The visible front cover of a robot vacuum's round deck is needed 200,000 times a year, for indoor use and handling. Measured from the body's axis and the deck's top (x left, y rearward), its face lies at 4 mm, a lid begins at y = 37.2, and the bumper's lip comes back to 158 mm from the axis at the nose; a 75 mm turret ring stands at (0, −35) over a 95 mm flange 1.4 mm high, and two 17 mm buttons at (±17, −99). The deck has seats 6 mm deep with holes for 2.9 mm screws from below, one round, 6.7 mm, at (0, −146), and slots 7.1 mm wide that point at it at (±112, −95), (±122, 32.3) and (±148, 32.3); 4 mm hinge pins, whose tops lie at 1 mm, rest in open saddles at (±126, 26) and (±144, 26) and must not lift out. The opened lid's hinges, 14 mm wide, stop against the cover's underside at x = ±135, between y = 31 and its rear edge. At (73.5, 24) the deck has a 34 mm hole, through which the blower's motor, 32 mm across, rises 0.5 mm above the deck.

This is a large show face that must lie flat and take a hand's pressure, so it is an ABS moulding with a 2.5 mm plate. A short skirt at radius 157 reaches the deck and leaves 1 mm to the pushed-in bumper. Four ribs, 1.2 mm wide, stand on the deck and carry the plate between its screws, but not its rear edge. Alone they would leave that edge without support for 210 mm between x = ±105, and a push of 50 N there would bend it by more than the 1 mm that it has over the blower's motor. So a fifth rib, 1.2 mm wide and 1.5 mm high, stands on the deck along y = 34, from x = −103 to 57 and from 90 to 103, and clears the blower's hole. Over its gap of 33 mm even a strip of the plate 20 mm wide (26 mm⁴, at 2200 MPa), resting freely on the rib's two ends, bends under that push by 50 × 33³ / (48 × 2200 × 26) = 0.65 mm, and stays off the motor.

Seven 6.4 mm bosses reach down into the seats. The foremost fits the round one and locates the panel; the others can move along their slots, so mould shrinkage does not strain them. Each pilot hole runs 0.6 mm into the plate, which thins the boss's root against sink marks on the face.

The turret hole is 76 mm and the button holes 18 mm, for an even 0.5 mm gap. Four small pads end 0.15 mm above the hinge pins: the pins turn freely but cannot rise. The gate sits on the straight edge facing the lid, away from the show face.

The model, in CadQuery:

```python
"""Front panel. Heights are measured from the floor under the robot: the deck's top lies at z = 76."""

import math
import cadquery as cq

SHELL = 2.5
PLATE = 3
DRAFT = 0.6
SLOPE = math.tan(math.radians(DRAFT))
BOSS_D = 6.4
PILOT_D = 2.3
TOP_R = 157
TOP_Z = 80
SEAM_Y = 36
TURRET_Y = -35
CAP_HOLE_D = 76
BUTTON_X = 17
BUTTON_Y = -99
BUTTON_D = 17
DECK_Z = 73
DECK_TOP = DECK_Z + PLATE
HINGE_X = 135
HINGE_W = 14
HINGE_Y = 26
HINGE_Z = 75
HINGE_PIN_D = 4
PANEL_BOSS_Z = 70
SIDES = (1, -1)


def both(*points):
    """Each point and its mirror image on the right."""
    return [(side * x, y) for x, y in points for side in SIDES]


TURRET = (0, TURRET_Y)
PANEL_SCREWS = [(0, -146), *both((112, -95), *[(HINGE_X + k * (HINGE_W / 2 + 6), SEAM_Y - 3.7) for k in SIDES])]  # two flank each hinge's stop
BUTTONS = both((BUTTON_X, BUTTON_Y))


def spun(*section):
    """A section in radius and height, revolved about z; the seam lies at the rear."""
    return cq.Workplane("YZ").polyline(section).close().revolve(360, (0, 0), (0, 1))


def placed(body, centres):
    """A copy of the body at each centre."""
    shape = body.val()
    return cq.Workplane("XY").pushPoints(centres).eachpoint(lambda loc: shape.moved(loc))


def bosses(body, centres, root, tip, floor, outside=BOSS_D, pilot=PILOT_D):
    """Screw bosses with a lead-in, cored down to the floor."""
    way = math.copysign(1, tip - root)
    boss = spun((0, root), (outside / 2 + SLOPE * abs(tip - root), root), (outside / 2, tip), (0, tip))
    core = spun(
        (0, tip),
        (pilot / 2 + 0.35, tip),
        (pilot / 2 + 0.03, tip - way * 0.6),
        (pilot / 2 + 0.03 - SLOPE * abs(tip - floor), floor),
        (0, floor),
    )
    return body.union(placed(boss, centres)).cut(placed(core, centres))


def top_disc():
    """The round top that the front panel and the lid are cut from: a plate with a short skirt."""
    disc = spun(
        (0, TOP_Z - SHELL),
        (TOP_R - 1.6, TOP_Z - SHELL),
        (TOP_R - 1.5, DECK_TOP),
        (TOP_R, DECK_TOP),
        (TOP_R - 0.1, TOP_Z),
        (0, TOP_Z),
    )
    return disc.edges("%CIRCLE").edges(">Z").fillet(1.2)


under = TOP_Z - SHELL
panel = top_disc().cut(
    cq.Workplane("XY", origin=(0, SEAM_Y, DECK_TOP))
    .box(400, 200 - SEAM_Y, TOP_Z - DECK_TOP, centered=(True, False, False))
)
panel = bosses(panel, PANEL_SCREWS, under + 0.5, PANEL_BOSS_Z, under + 0.6)

underside = cq.Workplane("XY", origin=(0, 0, under))
for x, y0, y1 in ((60, -135, 0), (105, -80, 30)):  # ribs that stand on the deck
    panel = panel.union(
        underside.pushPoints(both((x, (y0 + y1) / 2))).rect(1.2, y1 - y0).extrude(DECK_TOP - under)
    )
for x0, x1 in ((-103, 57), (90, 103)):  # a rib that carries the rear edge, open over the blower's hole
    panel = panel.union(
        underside.center((x0 + x1) / 2, SEAM_Y - 2).rect(x1 - x0, 1.2).extrude(DECK_TOP - under)
    )

# pads that keep the hinge pins down
hinge_pads = both(*[(HINGE_X + k * (HINGE_W / 2 + 1.9), HINGE_Y) for k in SIDES])
panel = panel.union(
    underside.pushPoints(hinge_pads).rect(2, 4).extrude(HINGE_Z + HINGE_PIN_D / 2 + 0.15 - under)
)

panel = panel.cut(underside.pushPoints([TURRET]).circle(CAP_HOLE_D / 2).extrude(SHELL))
panel = panel.cut(underside.pushPoints(BUTTONS).circle((BUTTON_D + 1) / 2).extrude(SHELL))

result = panel
```
